At the front of a polishing spindle, one part must hold the bearings in and keep grit out, with nothing rubbing at 24,000 rpm. Datum: the front face of the front bearing's outer ring, 47 outside, which may be touched outside 42 mm.

Behind the datum, a housing with an M58 x 1 external thread starts at 0.5. Its flange, 74.9 across with open screw heads in its front, runs from 8 to 15. The spindle's 80 mm shell starts at 11.

Ahead of the datum, a nut 41.4 across turns with the shaft and reaches to 16. Its front is cupped, 30.2 inside and 4 deep. Ahead of it the shaft is 23.2 across as far as 44 and at most 25 beyond, and a spanner hole in the shaft must stay free from 25.5 onwards.

Fitters remove the part to change bearings. Expect abrasive dust and splashes. Quantity: 200 a year.

A rubbing seal is ruled out, so the cap forms a labyrinth with the turning nut. A 42 mm bore surrounds the nut with 0.3 mm radial gap. A face groove 4 mm deep leaves a lip, 29.6 outside, that enters the nut's cup with the same gap and 0.5 mm at its end. Grit has to turn back on itself to get in.

The M58 x 1 thread draws the cap's inner face onto the bearing ring. The cap stops 0.3 mm short of the shell, so the bearing is what it clamps. Its 80 mm skirt closes over the front of the flange and hides the screw heads.

In front, a plain nose 50 across and 20 long gives a split clamp something to grip, and ends 24 mm ahead of the bearing, clear of the spanner hole.

303 stainless steel resists the splashes and cuts well; the cap is turned in two chuckings.

The model, in CadQuery:

```python
"""Nose cap.

Its front face is at z = 0 and +Z points toward the bearing, whose front face, the brief's datum, is at z = 24.
A name ending in _X is a station along the spindle, counted toward the rear; the datum is at station -107.
"""

import math
import cadquery as cq

EDGE, LEAD = 0.3, 0.5  # broken edge, lead-in chamfer
LOOSE = 0.15
RELIEF_W = 1.5
BODY_D = 80
NOSE_X, NOSE_D, NOSE_L, BAND_L, BODY_CHAMFER = -131, 50, 20, 15, 2
SEAM = 0.3  # the cap seats on the bearing, so a gap is left in front of the shell
FRONT_BEARING_X = -107
ER_THREAD = 25
FRONT_NUT_L = 16
MAZE_D = 42
MAZE_LIP_D = 29.6
MAZE_L = 4
MAZE_END_GAP = 0.5
FRONT_NUT_X = FRONT_BEARING_X - FRONT_NUT_L
JACKET_D = 75
JACKET_X = -92
NOSE_THREAD = 58
FLANGE_T = 7
PROUD = 0.5  # the outer rings stand proud of the housing, so that the nose cap clamps them
HOUSING_X = FRONT_BEARING_X + PROUD
FLANGE_Z = JACKET_X - FLANGE_T - HOUSING_X
NOSE_CAP_L, CLAMP_Z = NOSE_L + BAND_L - SEAM, FRONT_BEARING_X - NOSE_X
SKIRT_Z, MAZE_Z = HOUSING_X + FLANGE_Z - NOSE_X - LEAD, FRONT_NUT_X + MAZE_L - MAZE_END_GAP - NOSE_X
NOSE_OUT = [(NOSE_D, 0, BODY_CHAMFER), (NOSE_D, NOSE_L), (BODY_D, NOSE_L, BODY_CHAMFER), (BODY_D, NOSE_CAP_L, EDGE)]
NOSE_IN = [(ER_THREAD + LOOSE, 0, EDGE), (ER_THREAD + LOOSE, MAZE_Z, EDGE), (MAZE_D, MAZE_Z), (MAZE_D, CLAMP_Z, EDGE),
           (NOSE_THREAD, CLAMP_Z), (NOSE_THREAD, SKIRT_Z, LEAD), (JACKET_D, SKIRT_Z), (JACKET_D, NOSE_CAP_L, EDGE)]
NOSE_RELIEF = (NOSE_THREAD + EDGE, CLAMP_Z, RELIEF_W)


def contour(outside, inside):
    """The half section (radius, z) between two outlines, with its corners chamfered."""
    corners = [(c[0] / 2, c[1], c[2] if len(c) > 2 else 0) for c in outside + inside[::-1]]
    points = []
    for before, (r, z, size), after in zip(corners[-1:] + corners, corners, corners[1:] + corners[:1]):
        for other in (before, after) if size else ():
            share = size / math.dist((r, z), other[:2])
            points.append((r + (other[0] - r) * share, z + (other[1] - z) * share))
        if not size:
            points.append((r, z))
    return points


def groove(bottom, z, width, toward):
    """The ring of a groove, from its bottom diameter to the diameter toward which it is open."""
    return (
        cq.Workplane("XY", origin=(0, 0, z))
        .circle(max(bottom, toward) / 2)
        .circle(min(bottom, toward) / 2)
        .extrude(width)
    )


cap = (
    cq.Workplane("XZ")
    .polyline(contour(NOSE_OUT, NOSE_IN))
    .close()
    .revolve(360, (0, 0, 0), (0, 1, 0))
    .cut(groove(*NOSE_RELIEF, MAZE_D))
    .cut(groove(MAZE_LIP_D, MAZE_Z - MAZE_L, MAZE_L, MAZE_D))
)

result = cap
```
